- Closes the front of a small gripper's body and is the front slideway for its two steel jaws.
- Datum: body front face and piston axis. The face is 21 mm wide (y) and 22 mm high (z).
- One jaw arm passes forward above the axis and one below. Each is 5.7 mm wide, centred on y = 0, and over its travel fills 4.9 to 11.1 mm from the axis; a root radius reaches in to 4.2 mm.
- The jaws' tails bear on the rear face at y 3 to 5.5 mm either side, near z ±8 mm, with up to 90 N each.
- Four #4-40 × 5/16 socket screws at y ±8, z ±8.25 mm, heads 4.6 × 2.8 mm, into aluminium threads 7 mm deep.
- The fingers begin 6 mm ahead of the face.
- Greased sliding, clean indoor air. 1,500 a year.

The rear face is a bearing surface under 90 N at each tail, so the cover is 42CrMo4, milled from flat bar, hardened to 48 HRC and ground on that face, then blackened.

It is 5.1 mm thick, which leaves 0.9 mm to the fingers. A notch 7.4 mm wide gives each arm 0.85 mm a side, and the web between the notches is 4.8 mm high.

The corners drop to 2.1 mm as open seats. The 2.8 mm heads then end 0.2 mm below the front, and 5.8 mm of screw enters the aluminium, about twice its diameter. The seats stop 5.3 mm from the centre, so a full-depth bar 1.6 mm wide remains beside each notch, where the tails press.

Each tail presses beside one screw, in opposite corners, so two of the four screws take most of the load, 90 N each. The tail presses about 4.5 mm from the centre and the screw sits at 8 mm; if the corner pries on the edge of the body's flat face, 10.2 mm out, the screw sees 90 × 5.7 / 2.2 = 233 N. Tightened to 0.8 N m, it has a preload of about 0.8 / (0.2 × 0.00284) = 1,400 N, so the cover stays shut.

The part in CadQuery (millimetres):

```python
"""Jaw cover."""

import cadquery as cq

COVER_SCREW_CLEAR = 3.1  # #4-40
BODY_W = 21
COVER_SCREW_Y, COVER_SCREW_Z = 8, 8.25
COVER_H, COVER_T, COVER_EDGE = 21.4, 5.1, 0.2
COVER_SEAT_T, COVER_SEAT_R = 2.1, 2.7
COVER_STEP_W, COVER_STEP_H = 0.9, 0.1  # a fine step along the top and bottom edges, next to the body
NOTCH_W = 7.4
NOTCH_Z, NOTCH_R = 2.4, 2.1
COVER_SCREWS = [(y * COVER_SCREW_Y, z * COVER_SCREW_Z) for y, z in ((-1, 1), (1, 1), (1, -1), (-1, -1))]

notches = (
    cq.Workplane("YZ")
    .rarray(1, COVER_H, 1, 2)
    .rect(NOTCH_W, COVER_H - 2 * NOTCH_Z)
    .extrude(-COVER_T)
    .edges("|X")
    .fillet(NOTCH_R)
)

# Open seats for the screws' heads, and the fine steps
seats = (
    cq.Workplane("YZ", origin=(-COVER_T, 0, 0))
    .rarray(BODY_W, COVER_H, 2, 2)
    .rect(BODY_W - 2 * (COVER_SCREW_Y - COVER_SEAT_R), COVER_H - 2 * (COVER_SCREW_Z - COVER_SEAT_R))
    .extrude(COVER_T - COVER_SEAT_T)
    .edges("|X")
    .fillet(COVER_SEAT_R)
)
steps = (
    cq.Workplane("XY")
    .pushPoints([(0, 0, COVER_H / 2), (0, 0, -COVER_H / 2)])
    .box(2 * COVER_STEP_W, BODY_W, 2 * COVER_STEP_H)
)

cover = (
    cq.Workplane("YZ")
    .rect(BODY_W, COVER_H)
    .extrude(-COVER_T)
    .cut(notches)
    .cut(seats)
    .cut(steps)
    .faces("<X or >X")
    .edges()
    .chamfer(COVER_EDGE)
)
cover = cover.cut(cq.Workplane("YZ").pushPoints(COVER_SCREWS).circle(COVER_SCREW_CLEAR / 2).extrude(-COVER_T))

result = cover
```
